Chassis floor of a wheeled heater: 29 kg plus 15 kg of work, indoors, 500 a year. Datum: underside, centre line x, front y.

Fixings (x, y):
- swivel castor M6 (±24, 13/41); fixed castors M6 (±120, 326/354)
- core M6 from below (±62, 308.5/330.5); its 12 × 3 tongues (±94, 292.5/346.5) place it, though its thickness varies
- tower feet M4 (±108.5/±125.5, 264.5)
- back plate, inner face y 364.5: M4 at x ±55, 14 up
- contactor M4 (−27.5, 190), (7.5, 240)
- transformers M3 (64/116, 208), (50, 238.5/271.5)
- terminals M2.5 (−78/−62, 215), (32/48, 195)
- cable ties: wires along y (−78, 250), (26, 232); along x (2, 266), (28, 283), (64, 283)

The hood, 280 wide, starts 19 up and ends at y 272. Tower sides, 277 apart inside, start at y 274.5. A store hangs below, y 78 to 168. Air and a buzzer's sound must pass the floor.

The tray carries (29 + 15) × 9.81 = 430 N to three castors and holds every module in place. One laser-cut and folded sheet of 2.5 mm DC01 does both, and takes clinch nuts, so nobody has to hold a nut inside.

- Rims 18.4 mm high on the front and sides stiffen it and stop 0.6 mm under the hood.
- The side rims end at y 273.9. Behind them the floor is 275.8 mm wide and passes between the tower sides.
- A rear flange, 140 × 24 mm, lies against the back plate and takes its two screws. Round-ended reliefs free the bends.
- The front tongue slots have 0.25 mm of play a side and place the core. The rear ones have 0.9 mm, and the core's bolt holes are 7.5 mm, to take up its varying thickness.
- Each cable tie grips a 3 mm web between two slots.
- Eight slots of 22 × 4 mm behind the store pass air and sound.

The part in CadQuery (millimetres):

```python
"""Base tray."""

import cadquery as cq

WIDTH = 280
LENGTH = 366
RIM_H = 19
TOWER_Y = 273
TRAY_T = 2.5  # tray, ribs, lugs and yoke store
SHEET = 1.5  # hood and towers
BEND_R = 1.5
SEAM = 0.6  # between covers that are not welded together, before coating
CORNER_GAP = 0.5  # between the rims at the tray's front corners
RELIEF = 3  # round-ended slots beside a flange
VENTS, VENT_PITCH, VENT_SLOT, VENTS_AT = 8, 8, (22, 4), (96, 185)  # slots in the floor behind the store, for air and the buzzer
TRAY_R = BEND_R + TRAY_T
BACK_Y = LENGTH - SHEET  # inner face of the back plate
COVER_Y = TOWER_Y + SHEET  # inner face of the front plate
COVER_L = BACK_Y - COVER_Y
RIM_END = COVER_Y - SEAM
CLINCH = {2.5: (4.2, 6.3, 1.5), 3: (4.2, 6.3, 1.5), 4: (5.4, 7.9, 2), 6: (8.7, 11, 4)}  # shank, body, height
ARCH_W = 200
FOOT_W = 34
FOOT_HOLE_Y = 8.5
FOOT_HOLES = 17
FOOT_X = (ARCH_W + FOOT_W) / 2
BACK_FLANGE_W, BACK_FLANGE_H = 140, 24
BACK_SCREW_X, BACK_SCREW_H = 55, 14
POLE_D = 50  # thickness of the stack
CORE_Y = (TOWER_Y + LENGTH) / 2
LINER_T = 0.5
CLAMP_T = 3
CLAMP_HOLE_X = 62
CLAMP_HOLE_Y = 14.5
CLAMP_BOLT_HOLE = 7.5  # wide, since the stack's thickness varies
PILOT_W = 12
PILOT_X = 94
PILOT_PLAY = (0.25, 0.9)  # in the tray's front slots, which place the core, and across the rear ones, which take up the stack's thickness
CLAMP_Y = POLE_D / 2 + LINER_T  # inner face of a clamp, from the middle of the core
CASTOR_HOLES = (48, 28)
BRACKET_HOLES = 28  # two bolts through the crown of a fixed castor, tightened before its wheel goes in
FRONT_CASTOR_Y = 27
REAR_CASTOR_X, REAR_CASTOR_Y = 120, 340
TRANSFORMER_AT = (90, 208)  # its wires stay clear of the tower shell's foot as that comes down
TRANSFORMER_FEET = 52
SENSOR_AT = (50, 255)  # current transformer on the right coil's lead
SENSOR_FEET = 33
TIE_SLOT, TIE_WEB = (6, 2.5), 3
TRAY_TIES = {"left coil": (-78, 250, 90), "right coil": (2, 266, 0), "primary 1": (28, 283, 0), "primary 2": (64, 283, 0), "thermostats": (26, 232, 90)}
CONTACTOR_AT = (-10, 215)
CONTACTOR_HOLES = (35, 50)  # two, across the diagonal
STRIPS = {"Terminal strip": (-70, 215), "Signal terminal strip": (40, 195)}
STRIP_POLES = 4
STRIP_PITCH = 8
STANDING = (True, False, False)
SIDES = (-1, 1)


def grid(pitch, about=(0, 0)):
    """Four points on a rectangle."""
    return [(about[0] + i * pitch[0] / 2, about[1] + j * pitch[1] / 2) for i in SIDES for j in SIDES]


CASTOR_BOLTS = grid(CASTOR_HOLES, (0, FRONT_CASTOR_Y)) + grid((2 * REAR_CASTOR_X, BRACKET_HOLES), (0, REAR_CASTOR_Y))
CLAMP_BOLTS = [(i * CLAMP_HOLE_X, CORE_Y + j * (CLAMP_Y - CLAMP_HOLE_Y)) for j in SIDES for i in SIDES]
FOOT_SCREWS = [(i * FOOT_X + j * FOOT_HOLES / 2, TOWER_Y - FOOT_HOLE_Y) for i in SIDES for j in SIDES]
CONTACTOR_FIXINGS = grid(CONTACTOR_HOLES, CONTACTOR_AT)[::3]
STRIP_FIXINGS = [(x + s * (STRIP_POLES / 2 - 1) * STRIP_PITCH, y) for x, y in STRIPS.values() for s in SIDES]
TRANSFORMER_FIXINGS = [(TRANSFORMER_AT[0] + s * TRANSFORMER_FEET / 2, TRANSFORMER_AT[1]) for s in SIDES]
SENSOR_FIXINGS = [(SENSOR_AT[0], SENSOR_AT[1] + s * SENSOR_FEET / 2) for s in SIDES]
TRAY_NUTS = TRANSFORMER_FIXINGS + SENSOR_FIXINGS


def folded(workplane, height, length):
    """Section of bent sheet. Its outer corner lies on the origin."""
    return (
        workplane.moveTo(0, height)
        .lineTo(0, TRAY_R)
        .tangentArcPoint((TRAY_R, 0), relative=False)
        .lineTo(length, 0)
        .lineTo(length, TRAY_T)
        .lineTo(TRAY_R, TRAY_T)
        .tangentArcPoint((TRAY_T, TRAY_R), relative=False)
        .lineTo(TRAY_T, height)
        .close()
    )


half, rim = WIDTH / 2, RIM_H - SEAM
tray = (
    folded(cq.Workplane("XZ", origin=(-half, RIM_END, 0)), rim, half)
    .extrude(RIM_END - TRAY_R)
    .mirror("YZ", union=True)
)
tray = tray.union(folded(cq.Workplane("YZ"), rim, BACK_Y - SEAM).extrude(half - TRAY_R, both=True))

# the rims close the front corners above a bend relief
above_bend = cq.Workplane("XY", origin=(0, 0, TRAY_R))
tray = tray.union(above_bend.box(WIDTH, TRAY_T, rim - TRAY_R, centered=STANDING))
tray = tray.union(
    above_bend.pushPoints([(s * (half - TRAY_T / 2), TRAY_T + CORNER_GAP) for s in SIDES])
    .box(TRAY_T, TRAY_R, rim - TRAY_R, centered=STANDING)
)

# the floor runs on inside the tower shell
tray = tray.union(
    cq.Workplane("XY", origin=(0, RIM_END + RELIEF, 0))
    .box(WIDTH - 2 * (SHEET + SEAM), COVER_L - RELIEF, TRAY_T, centered=STANDING)
)

# reliefs at the ends of the rims and beside the back flange
relief_l = 2 * TRAY_R + RELIEF / 3 + RELIEF
tray = tray.cut(
    cq.Workplane("XY")
    .pushPoints([(s * half, RIM_END + RELIEF / 2) for s in SIDES])
    .slot2D(relief_l, RELIEF)
    .extrude(TRAY_T)
)
tray = tray.cut(cq.Workplane("XY").center(0, BACK_Y).rect(BACK_FLANGE_W, 2 * TRAY_R).extrude(TRAY_T))
tray = tray.cut(
    cq.Workplane("XY")
    .pushPoints([(s * (BACK_FLANGE_W + RELIEF) / 2, BACK_Y) for s in SIDES])
    .slot2D(relief_l, RELIEF, 90)
    .extrude(TRAY_T)
)

back = cq.Plane(origin=(0, BACK_Y, 0), xDir=(0, -1, 0), normal=(-1, 0, 0))
tray = tray.union(
    folded(cq.Workplane(back), BACK_FLANGE_H, BACK_Y - CORE_Y).extrude(BACK_FLANGE_W / 2, both=True)
)

for points, d in (
    (CASTOR_BOLTS, CLINCH[6][0]),
    (CLAMP_BOLTS, CLAMP_BOLT_HOLE),
    (FOOT_SCREWS + CONTACTOR_FIXINGS, CLINCH[4][0]),
    (TRAY_NUTS, CLINCH[3][0]),
    (STRIP_FIXINGS, CLINCH[2.5][0]),
):
    tray = tray.cut(cq.Workplane("XY").pushPoints(points).circle(d / 2).extrude(TRAY_T))

for side, play in zip(SIDES, PILOT_PLAY):
    tray = tray.cut(
        cq.Workplane("XY")
        .pushPoints([(s * PILOT_X, CORE_Y + side * (CLAMP_Y + CLAMP_T / 2)) for s in SIDES])
        .rect(PILOT_W + 2 * play, CLAMP_T + 2 * play)
        .extrude(TRAY_T)
    )

tray = tray.cut(
    cq.Workplane("XY")
    .center(*VENTS_AT)
    .rarray(VENT_PITCH, 1, VENTS, 1)
    .slot2D(*VENT_SLOT, 90)
    .extrude(TRAY_T)
)

# the two slots of each tie bridge
for x, y, heading in TRAY_TIES.values():
    tray = tray.cut(
        cq.Workplane("XY")
        .transformed(rotate=(0, 0, heading), offset=(x, y, 0))
        .rarray(1, TIE_WEB + TIE_SLOT[1], 1, 2)
        .slot2D(*TIE_SLOT)
        .extrude(TRAY_T)
    )

tray = tray.cut(
    cq.Workplane("XZ", origin=(0, BACK_Y, 0))
    .pushPoints([(s * BACK_SCREW_X, BACK_SCREW_H) for s in SIDES])
    .circle(CLINCH[4][0] / 2)
    .extrude(TRAY_T)
)

result = tray
```
